Solvent drawn through a membrane has to be gathered and led down into a receiver by this piece, of which 6,000 are needed a year. Measured down from its flat top face, it carries a porous glass disc of 35 by 5 mm flush with that face, under membranes of 47 to 60 mm and a funnel flange 74 mm across; a clamp's fork with a 55 mm gap presses up at 13.5 mm with 49 N; a borosilicate cap meets it gas-tight, edge to edge, from 32 mm across at 58 mm to 28 mm across at 62 mm; and the receiver's neck, 34 mm in bore, begins at 102 mm and must also let air out round this piece. Filtrate must fall free at least 20 mm inside that neck, under a vacuum of 1 bar, in acetonitrile and alcohols, and after steam at 121 °C.

It must fuse to a borosilicate cap and porous disc, so it is borosilicate as well, worked from heavy tube on a glass lathe.

The flange matches the funnel's 74 mm and is 13.5 mm thick, where the fork bears. Below it the bowl is 52 mm across, 1.5 mm clear of the fork on each side. The disc drops into a 35.5 mm seat and rests on a ledge with a 30 mm opening. Vacuum presses it down with 0.1 × π × 17.5² = 96 N, and across that opening it bends at only about 1.1 MPa.

The bowl draws down to a 21 mm waist, then flares to the cap's rim. Below that runs a drip tube, 16 mm outside and 12 mm inside, which leaves 9 mm all round for air in the neck. It ends 139 mm below the face, 37 mm inside the neck. Generous radii at the waist and flare suit flame work. The face is ground last, level with the disc.

The part in CadQuery (millimetres):

```python
"""Head bowl, upright: z = 0 lies 3 mm below the drip tube's end, and the flat top face is at z = 142."""

import cadquery as cq

FLANGE_R, FLANGE_T, FLANGE_EDGE = 37, 13.5, 2
FRIT_R, FRIT_T, FRIT_EDGE, LEDGE_R = 17.5, 5, 1, 15
FRIT_PLAY = 0.25  # a side: the frit drops in, and the seat closes on it in the flame
HEAD_H = 142
SEAL_R, SEAL_Z = 12, 90  # bead of the ring seal
SEAM_IN, SEAM_OUT = (14, 80), (16, 84)  # the stem's flare is fused edge to edge into the cap's dome
WAIST_R, BOWL_R, BOWL_Z = 10.5, 26, 105
DRIP_R, DRIP_WALL = 8, 2
DRIP_END = 3


def outline(points):
    """A flat face through (x, y) corners; (x, y, r) rounds that corner."""
    corners = [p[:2] for p in points]
    face = cq.Sketch().polygon(corners + corners[:1])
    for x, y, r in (p for p in points if len(p) == 3):
        face.vertices(cq.selectors.NearestToPointSelector((x, y, 0))).fillet(r).reset()
    return face


def turned(profile):
    """The solid that an (r, z) profile sweeps about Z, closed to the axis at both ends."""
    start = [(0, profile[0][1])] if profile[0][0] else []
    end = [(0, profile[-1][1])] if profile[-1][0] else []
    return (
        cq.Workplane("XZ")
        .placeSketch(outline(start + profile + end))
        .revolve(360, (0, 0, 0), (0, 1, 0))
    )


def bowl_profiles(stock=0):
    """Outside and room of the head's bowl with its waist, ring seal and drip tube; stock is left on the face for grinding."""
    face, under, seat, bore = HEAD_H + stock, HEAD_H - FLANGE_T, HEAD_H - FRIT_T, DRIP_R - DRIP_WALL
    outside = [(bore, DRIP_END), (DRIP_R, DRIP_END, 1), (DRIP_R, SEAL_Z - 7.3, 3), SEAM_IN, SEAM_OUT,
               (SEAL_R, SEAL_Z - 4.2, 4), (SEAL_R, SEAL_Z, 3), (WAIST_R, SEAL_Z + 2.5, 6),
               (WAIST_R, BOWL_Z, 4), (BOWL_R - 1, BOWL_Z + 7, 14), (BOWL_R, under, 1.5),
               (FLANGE_R, under, FLANGE_EDGE), (FLANGE_R, face, 1), (FRIT_R, face)]
    room = [(bore, DRIP_END - 1), (bore, BOWL_Z + 2.5, 6), (BOWL_R - 4.5, BOWL_Z + 9.5, 11), (BOWL_R - 4, under - 2, 8),
            (LEDGE_R, seat - 3, 3), (LEDGE_R, seat, 0.5), (FRIT_R + FRIT_PLAY, seat, FRIT_EDGE), (FRIT_R + FRIT_PLAY, face + 1)]
    return outside, room


outside, room = bowl_profiles()
result = turned(outside).cut(turned(room))
```
